A welder tightens a clamping jaw by hand with this screw. Measure along its axis from the middle of the jaw's body.

Two fixed bushes of ductile iron carry it, each with a 25 mm bore, from 42 to 58 mm on either side. They also take its thrust. Between them runs a nut, 36 mm long and 44 wide, 24 mm each way; leave it walls of at least 5 mm. Nothing may stand out beyond the bushes.

The key is a 14 mm square and must fit from the table's rim and from its centre. Seen from the rim, clockwise closes the jaw, that is, draws the nut toward the centre. At 250 N m the jaw should press with more than 30 kN, and it must stay put without a lock. The load can rise to 49 kN. 240 a year, in dust.

Clockwise from the rim has to draw the nut inward, away from the hand, so the thread is left hand.

Its size follows from the nut: M33 leaves walls of 5.5 mm. A pitch of 2 mm is far too fine to run back. At a friction of 0.22, thread and shoulder together act at about 7.4 mm, and 250 N m/7.4 mm is 34 kN.

The screw is turned from 42CrMo4 bar, 116 mm long, so it ends level with the bushes. Journals of 24.94 mm run in them, and the shoulders leave 0.3 mm of end play. At 49 kN a shoulder bears about 250 MPa on the iron, which only slow, greased turning allows.

Each end has a broached 14 mm square, 18 mm deep, over a drilled pilot. This is the weakest place in twist: counting only the metal outside the square's corners, 250 N m make about 136 MPa.

The part in FreeCAD (millimetres):

```python
"""Jaw screw."""

from math import radians, tan

import FreeCAD as App
import Part
from FreeCAD import Vector

JAW_BUSH_L = 16
JAW_JOURNAL_D, SOCKET, SOCKET_DEPTH, SOCKET_PILOT, SOCKET_PILOT_DEPTH = 25, 14, 18, 14.3, 21
JAW_THREAD_D = 33
JAW_END_PLAY = 0.3                                                  # of the screw between its bushes, which go in with threadlocker
POCKET_L = 84


def drilled(diameter, depth):
    """A blind hole with its drill point, down from the origin."""
    r = diameter / 2
    return revolved([(0, 0), (r, 0), (r, -depth), (0, -depth - r / tan(radians(59)))])


def revolved(profile):
    """A solid about Z from (radius, z) points."""
    points = [Vector(r, 0, z) for r, z in profile]
    face = Part.Face(Part.makePolygon(points + points[:1]))
    return face.revolve(Vector(0, 0, 0), Vector(0, 0, 1), 360)


JAW_SCREW_END, JAW_SCREW_SHOULDER = POCKET_L / 2 + JAW_BUSH_L, (POCKET_L - JAW_END_PLAY) / 2


def jaw_screw_half():
    journal, crest = (JAW_JOURNAL_D - 0.06) / 2, JAW_THREAD_D / 2
    return [(journal - 0.5, JAW_SCREW_END), (journal, JAW_SCREW_END - 0.5), (journal, JAW_SCREW_SHOULDER), (crest - 1.3, JAW_SCREW_SHOULDER), (crest, JAW_SCREW_SHOULDER - 1.3)]


half = [(0, JAW_SCREW_END), *jaw_screw_half()]
screw = revolved(half + [(r, -z) for r, z in half[::-1]])

pilot = drilled(SOCKET_PILOT, SOCKET_PILOT_DEPTH)
square = Part.makeBox(SOCKET, SOCKET, SOCKET_DEPTH, Vector(-SOCKET / 2, -SOCKET / 2, -SOCKET_DEPTH))
for s, angle in ((-1, 180), (1, 0)):
    end = App.Placement(Vector(0, 0, s * JAW_SCREW_END), App.Rotation(Vector(1, 0, 0), angle))
    for tool in (pilot, square):
        screw = screw.cut(tool.transformed(end.toMatrix()))

result = screw.removeSplitter()
Part.show(result)
```
